- This gear drives the hollow, upright spindle under the lower plate of a lapping machine, at 50 rpm.
- Spindle seat: 160 mm across and 60 mm long, between a lock nut 195 mm across below and a shoulder 170 mm across above. Datum: the seat's lower end.
- Two keys lie opposite each other, each 22 mm wide and 56 mm long with round ends, standing 5 mm out of the spindle.
- Pinion: hardened steel, 69 teeth, normal module 4, helix 12.1° left-handed. Its axis is 360 mm away, and its teeth reach from 3 to 57 mm above the datum.
- Torque: 1650 N m. Starting peaks could reach 2500 N m if the inverter did not limit them.
- Ribs of the gear case lie 72 mm above the datum.
- Oil drips on the teeth.
- Yearly need: 40.

At 360 mm centres and a helix of 12.1°, the pair has 2 x 360 x cos 12.1° / 4 = 176 teeth. The pinion takes 69, so this gear has 107, right-handed, on a pitch circle of 437.7 mm.

The tooth force is 1650 / 0.219 = 7.5 kN. On teeth 50 mm wide that bends the root with about 7500 / (50 x 4 x 0.45) = 83 N/mm², which suits ductile iron GJS-600 without hardening. The pinion's teeth overlap them by 2 mm at each end.

The hub fills the 60 mm seat. At 2500 N m each key carries 15.6 kN on 34 x 5 mm, or 92 N/mm²; one key alone would see 184. A hub 215 mm across leaves 22 mm of iron over the keyways.

Between hub and rim a 16 mm web with six 40 mm holes saves weight. The rim keeps 19 mm under the teeth. The wheel is cast to this shape, then turned, broached and hobbed.

CAD program (CadQuery, mm):

```python
"""Plate gear."""

from math import acos, atan, cos, degrees, hypot, pi, radians, sin, tan
import cadquery as cq

KEY_PLAY, KEY_ROOM = 0.02, 0.4  # beside and over a key in its hub
BACKLASH = 0.15  # off each gear's tooth
HOB_TIP = 0.25  # radius, in modules
HARD_CORNER = 0.5
MODULE = 4
DRUM_TEETH = 147, 33
PLATE_TEETH = 107, 69
PLATE_HELIX = degrees(acos(sum(PLATE_TEETH) / sum(DRUM_TEETH)))  # a spur pair with DRUM_TEETH, also of module 4, runs on the same 360 mm centres
WEB_T, WEB_HOLE, WEB_FILLET, RIM_MODULES = 16, 40, 6, 6
PLATE_HUB_D = 215
PLATE_HUB, PLATE_FACE_W = 60, 50
SPINDLE_D = 160
KEY_B, KEY_H, KEY_DEPTH = 22, 14, 9  # two low DIN 6885 A keys, as the spindle is hollow


def polar(r, angle):
    return cq.Vector(r * cos(radians(angle)), r * sin(radians(angle)))


def pair(half, middle=0):
    return middle - half, middle + half


def teeth(m, z, helix):
    """Involute teeth of 20 degrees, the first on +x."""
    r, slope = m * z / 2 / cos(radians(helix)), tan(radians(20)) / cos(radians(helix))
    base, thick = r * cos(atan(slope)), pi * r / z - BACKLASH
    root, tip = r - 1.25 * m, r + m
    blend = HOB_TIP * m * z / (z - 12)  # the root fillet that the hob rolls out, wider on a small pinion
    start = hypot(base, max(blend ** 2, (root + blend) ** 2 - base ** 2) ** 0.5 - blend)

    def flank_angle(k, radius, side):
        pressure = acos(min(1, base / radius))
        return 360 * k / z + side * degrees(thick / 2 / r + slope - atan(slope) - tan(pressure) + pressure)

    def flank(k, radius, side):
        return polar(radius, flank_angle(k, radius, side))

    def foot(k, side):
        return polar(root, flank_angle(k, root + blend, side) + side * degrees(blend / base))

    edges = []
    for k in range(z):
        edges += [cq.Edge.makeThreePointArc(*(flank(k, q, side) for q in (start, r, tip))) for side in (-1, 1)]
        edges += [
            cq.Edge.makeTangentArc(foot(k, side), foot(k, side) - foot(k + side, -side), flank(k, start, side))
            for side in (-1, 1)
        ]
        edges += [
            cq.Edge.makeLine(flank(k, tip, -1), flank(k, tip, 1)),
            cq.Edge.makeLine(foot(k, 1), foot(k + 1, -1)),
        ]
    return cq.Face.makeFromWires(cq.Wire.combine(edges)[0]).outerWire()


def toothed(m, z, helix, z0, z1):
    """A toothed disc; helical teeth are centred on +x at half height."""
    r = m * z / 2 / cos(radians(helix))
    twist = degrees((z1 - z0) * tan(radians(helix)) / r)
    profile = teeth(m, z, helix)
    sections = [
        profile.moved(cq.Location((0, 0, z0 + (z1 - z0) * k), (0, 0, 1), twist * (k - 0.5)))
        for k in (0, 0.5, 1)
    ]
    return cq.Workplane(obj=cq.Solid.makeLoft(sections))


face = pair(PLATE_FACE_W / 2, PLATE_HUB / 2)
pitch_r = MODULE * PLATE_TEETH[0] / 2 / cos(radians(PLATE_HELIX))
rim_bore = 2 * round(pitch_r - RIM_MODULES * MODULE)

# A solid gear with its hub
gear = toothed(MODULE, PLATE_TEETH[0], PLATE_HELIX, *face)
gear = gear.union(cq.Workplane().circle(PLATE_HUB_D / 2).extrude(PLATE_HUB))

# Keyed bore
keyway_top = SPINDLE_D / 2 - KEY_DEPTH + KEY_H + KEY_ROOM
gear = gear.cut(cq.Workplane().circle(SPINDLE_D / 2).extrude(PLATE_HUB))
gear = gear.cut(
    cq.Workplane()
    .rect(2 * keyway_top, KEY_B + KEY_PLAY)
    .extrude(PLATE_HUB)
    .edges("|Z")
    .fillet(HARD_CORNER)
)

# Thin web
for z, web, floor in zip(face, pair(WEB_T / 2, PLATE_HUB / 2), (">Z", "<Z")):
    gear = gear.cut(
        cq.Workplane(origin=(0, 0, web))
        .circle(rim_bore / 2)
        .circle(PLATE_HUB_D / 2)
        .extrude(z - web)
        .faces(floor)
        .edges()
        .fillet(WEB_FILLET)
    )

# Web holes
gear = gear.cut(
    cq.Workplane(origin=(0, 0, face[0]))
    .polarArray((rim_bore + PLATE_HUB_D) / 4, 30, 360, 6)
    .circle(WEB_HOLE / 2)
    .extrude(PLATE_FACE_W)
)

result = gear
```
